Design the strap that connects one cell to the next in a 51.2 V home battery. It bridges two poles 73.7 mm apart, with their faces level. Each pole is a flat disc of 20 mm diameter with an M6 thread in its centre, and stands 2.7 mm above the cell.

The pitch can be 0.25 mm out from one stack to another. It also shifts slightly after the screws are tight, because the cells swell with charge and age. The strap should give when that happens, not pull on the poles.

Current is 150 A continuous, in still air, indoors at 0 to 40 °C. A steel channel runs parallel to the line through the poles, 29.5 mm from it. Keep at least 3 mm of air to the channel.

A battery holds 14 of these, and we build 2,000 batteries a year: 28,000 straps.

150 A has to cross 73.7 mm without a fan, and there is room for width, so I choose aluminium over heavier and dearer copper. A strap of 38 x 2.28 mm has 87 mm², which gives 150/87 = 1.7 A/mm². It leaves 10.5 mm to the steel channel.

A flat strap would have to stretch when the cells swell, and would load the pole threads. A hump in the middle bends instead. It rises 4 mm, with a 10 mm crest and flanks at 30 degrees.

The feet stay flat and run 13 mm past the pole centres, so they cover the whole 20 mm discs. Holes of 7 mm give each M6 screw 0.5 mm either way, which takes up the 0.25 mm of pitch error.

The strap is tin-plated, because bare aluminium grows an oxide film that spoils the contact. At 28,000 a year a progressive die pays for itself.

CAD program (build123d, mm):

```python
"""Cell link."""

from math import radians, tan
from build123d import *

RIGHT, LEFT = -1, 1
SIDES = (RIGHT, LEFT)
UP = (0, 0, 1)
THIN = 1.52
WALL = 1.9
MEDIUM = 2.28
THICK = 3.04
BEND = {THIN: 2, WALL: 2, MEDIUM: 2.5, THICK: 3.5}
CELL_T = 71.7
SEPARATOR_T = 0.5
PAD_FITTED = 1.5
CELL_PITCH = CELL_T + SEPARATOR_T + PAD_FITTED
LINK_W = 38
LINK_END = 13
LINK_HOLE = 7
LINK_R = 4
CELL_HUMP = (10, 4)
HUMP_ANGLE = 30


def at_y(y):
    """Sketch plane in x and z; it extrudes toward -y."""
    return Plane.XZ.offset(-y)


def outline(plane, points):
    """A polygon; a third number rounds that corner."""
    with BuildSketch(plane) as sketch:
        Polygon(*[p[:2] for p in points], align=None)
        for point in points:
            if len(point) == 3:
                fillet(sketch.vertices().sort_by_distance(point[:2])[0], point[2])
    return sketch.sketch


def folded(plane, path, t, radius=None):
    """Section of bent sheet: one face follows the path, and the metal lies to its left."""
    radius = radius or BEND[t]
    ways = [(Vector(b) - Vector(a)).normalized() for a, b in zip(path, path[1:])]
    near, far = [], []
    for point, before, after in zip(path, [ways[0], *ways], [*ways, ways[-1]]):
        mitre = Vector(point) + Vector(UP).cross(before + after) * t / (1 + before.dot(after))
        turn = before.cross(after).Z
        radii = (radius + t, radius) if turn > 0 else (radius, radius + t)
        near.append((*point, radii[0]) if before != after else point)
        far.append((mitre.X, mitre.Y, radii[1]) if before != after else (mitre.X, mitre.Y))
    return outline(plane, near + far[::-1])


def holes(plane, spots, d, reach=5):
    """Cuts round holes to both sides of the plane."""
    with BuildSketch(plane) as sketch:
        with Locations(*spots):
            Circle(d / 2)
    extrude(sketch.sketch, reach, both=True, mode=Mode.SUBTRACT)


def humped_link(pitch, crest, height):
    """Aluminium strap between two poles; the hump gives as the cells swell."""
    end, top = pitch / 2 + LINK_END, crest / 2
    foot = top + height / tan(radians(HUMP_ANGLE))
    with BuildPart() as link:
        extrude(folded(at_y(0), [(-end, 0), (-foot, 0), (-top, height), (top, height), (foot, 0), (end, 0)], MEDIUM), LINK_W / 2, both=True)
        ends = link.edges().filter_by(Axis.Z).group_by(Axis.X)
        fillet(ends[0] + ends[-1], LINK_R)
        holes(Plane.XY, [(i * pitch / 2, 0) for i in SIDES], LINK_HOLE)
    return link.part


result = humped_link(CELL_PITCH, *CELL_HUMP)
```
